The pump and valves of a cleaning robot hang in a bay above its left wheel. Keep the wheel's spray out of that bay along its whole length, y −300 to 332.

Coordinates start on the floor under the robot's middle, x right, y aft, z up. The wheel is 172 mm in diameter, with its axis at y 130, z 86, and runs from x −187 to −251. Inboard is a steel chassis plate whose outer face is at x −182. Outboard is a plastic side cover with its inner face at x −288 at z 120 and −285 at z 180. From y −198 to −160 this face steps in to x −284 at z 120. Ahead of that step is the front cover, which slides 25 mm aft as a bumper. At the rear the cover's inside corner has a radius of 72 mm about x −215, y 272, and its lower edge is at z 150. From that corner its rear wall runs inboard, with its inner face at y 348 beside the chassis plate. A brush deck moves below z 100 ahead of the wheel. A sonar's nut reaches down to z 130 at y −85.

There is no load beyond spray and its own weight. Quantity: 1,500 a year.

One strip can be both the wheel arch and the bay's floor, so there is no joint between them for spray to pass. It is 2 mm mild steel, laser cut and bent four times. Its inner edge is welded to the chassis plate and the whole is powder coated with it.

From the front it runs level with its underside at z 119, between brush deck and sonar. It climbs at 45 degrees, crosses the tyre at z 180 and comes down to z 152, just above the rear cover's edge. That leaves 8 mm over the top of the tyre and about 11 at the slopes. Straight folds do this without a rolled arch.

The strip is 99 mm wide and ends at x −281. That is 4 mm or more short of the side cover's plain wall, and about 3 mm short of its step. A square rear corner would lie 89 mm from the centre of the cover's 72 mm corner and hit it. It is therefore cut off by 40 × 40 mm. The corner that this leaves at y 292 is 69 mm from that centre, so about 3 mm clear.

A welded strip and a moulded cover can easily be 1 mm out. A strip 2 mm wider would have only about 1 mm at both places, so the cover might catch on it.

The slit along the cover, 3 to 8 mm wide, 11 at the cut corner and 7 to 16 behind the rear edge, would let spray splash up into the bay. A 1 mm rubber strip closes it, cut from sheet and riveted on top along the outer edge from y −195 aft, the cut corner and the rear edge. Its 14 rivets go in after coating, through holes that are laser cut with the outline. They lie outboard of the tyre or behind it. The two at y 187 and 215 are set from below, with a washer on the rubber, as a steel stay about 40 mm above them leaves no room for the riveter.

The rubber stands out by 12 mm, by 15 mm at the cut corner and by 20 mm at the rear edge, and is turned up against the covers as they go on. With 15 mm along the side it could reach √(15² − 8²) = 13 mm up, to z 134, and meet the sonar's nut. With 12 mm it reaches 9 mm at most, to z 130. It is slit at y −157 and −133, on either side of a steel stay that comes down there inside the side cover. Over the tyre it lies against the cover's service door, and must be tucked up again whenever that door is refitted. Further forward it would drag on the bumper, so the slit stays open there, nearly 240 mm ahead of the tyre. At the robot's top speed of 1.2 m/s the tyre throws drops about 1.2² / 9.8 = 0.15 m, so they fall short of it.

The part in build123d (millimetres):

```python
"""Left mudguard."""

import math
from build123d import *

UP = (0, 0, 1)
BEND_R = {1.5: 1.5, 2: 2, 3: 4, 4: 5}  # inside radius by sheet thickness
TAIL_Z = 150  # the squeegee swings below it
THICK = 6
THIN = 2
SIDE_X, FLOOR_Z = 176, 100
BAY_X = SIDE_X + THICK
WHEEL_D = 172
AXLE_Y = 130
MUDGUARD_TOP, MUDGUARD_X, MUDGUARD_CORNER = WHEEL_D + 8, 281, 40
MUDGUARD = [(-300, 119), (AXLE_Y - 104, 119), (AXLE_Y - 43, MUDGUARD_TOP), (AXLE_Y + 43, MUDGUARD_TOP), (AXLE_Y + 71, TAIL_Z + 2), (332, TAIL_Z + 2)]
RIVET_HOLE = 3.5  # for 3.2 mm blind rivets with large heads, after coating
RIVETS = [*[(MUDGUARD_X - 8, y) for y in (-185, -120, -55, 10, 40, 73, 100, 160, 187, 215, 278)], (255, 306), (233, 324), (197, 324)]  # they hold the rubber strip that closes the slit along the covers


def level(z):
    """Sketch in x and y; it extrudes upward."""
    return Plane.XY.offset(z)


def lengthwise(x):
    """Sketch in y and z; it extrudes to the right."""
    return Plane.YZ.offset(x)


def outline(corners, inset=0):
    """A face inside corners (u, v) or (u, v, radius), its edges moved in by inset."""
    points = [Vector(*c[:2]) for c in corners]
    hand = math.copysign(1, sum(a.cross(b).Z for a, b in zip(points, points[1:] + points[:1])))
    turns = []
    for k, corner in enumerate(corners):
        a, b = (points[k] - points[k - 1]).normalized(), (points[(k + 1) % len(points)] - points[k]).normalized()
        tip = points[k] + Vector(UP).cross(a + b) * (hand * inset / (1 + a.dot(b)))
        bend = math.atan2(a.cross(b).Z, a.dot(b))
        radius = max(corner[2] - inset * math.copysign(1, bend * hand), 0.3) if len(corner) > 2 and corner[2] else 0
        reach = radius * math.tan(abs(bend) / 2)
        turns.append((tip - a * reach, tip + (b - a).normalized() * (radius / math.cos(bend / 2) - radius) if radius else None, tip + b * reach))
    edges = []
    for (start, middle, end), following in zip(turns, turns[1:] + turns[:1]):
        if middle is not None:
            edges.append(Edge.make_three_point_arc(start, middle, end))
        if (following[0] - end).length > 1e-6:
            edges.append(Edge.make_line(end, following[0]))
    return Face(Wire(edges))


def folded(line, thickness):
    """The corners of a sheet's section: it is bent along line, with the metal on its left."""
    points = [Vector(*p) for p in line]
    ways, near, far = [(b - a).normalized() for a, b in zip(points, points[1:])], [], []
    for k, point in enumerate(points):
        a, b = ways[max(k - 1, 0)], ways[min(k, len(ways) - 1)]
        other, turn = point + Vector(UP).cross(a + b) * (thickness / (1 + a.dot(b))), round(a.cross(b).Z, 6)
        near.append((point.X, point.Y, turn and BEND_R[thickness] + thickness * (turn > 0)))
        far.append((other.X, other.Y, turn and BEND_R[thickness] + thickness * (turn < 0)))
    return near + far[::-1]


def prism(plane, corners, depth, mode=Mode.ADD, inset=0):
    """Extrudes an outline from a sketch plane."""
    return extrude(plane * outline(corners, inset), amount=depth, dir=plane.z_dir, mode=mode)


def rivet_places():
    """Places on the strip's underside, square to the sheet."""
    places = []
    for x, y in RIVETS:
        (y0, z0), (y1, z1) = next(leg for leg in zip(MUDGUARD, MUDGUARD[1:]) if leg[1][0] > y)
        places.append(Location((x, y, z0 + (y - y0) * (z1 - z0) / (y1 - y0)), (math.degrees(math.atan2(z1 - z0, y1 - y0)), 0, 0)))
    return places


def make_right_mudguard():
    """It arches over the tyre, and is the floor of the bay from end to end."""
    with BuildPart() as guard:
        prism(lengthwise(BAY_X), folded(MUDGUARD, THIN), MUDGUARD_X - BAY_X)
        tail = MUDGUARD[-1][0]
        prism(level(FLOOR_Z), [(MUDGUARD_X, tail - MUDGUARD_CORNER), (MUDGUARD_X, tail), (MUDGUARD_X - MUDGUARD_CORNER, tail)], WHEEL_D, Mode.SUBTRACT)
        with Locations(*rivet_places()):
            Cylinder(RIVET_HOLE / 2, 4 * THIN, mode=Mode.SUBTRACT)
    return guard.part


with BuildPart() as guard:
    add(make_right_mudguard())
    mirror(about=Plane.YZ, mode=Mode.REPLACE)

result = guard.part
```
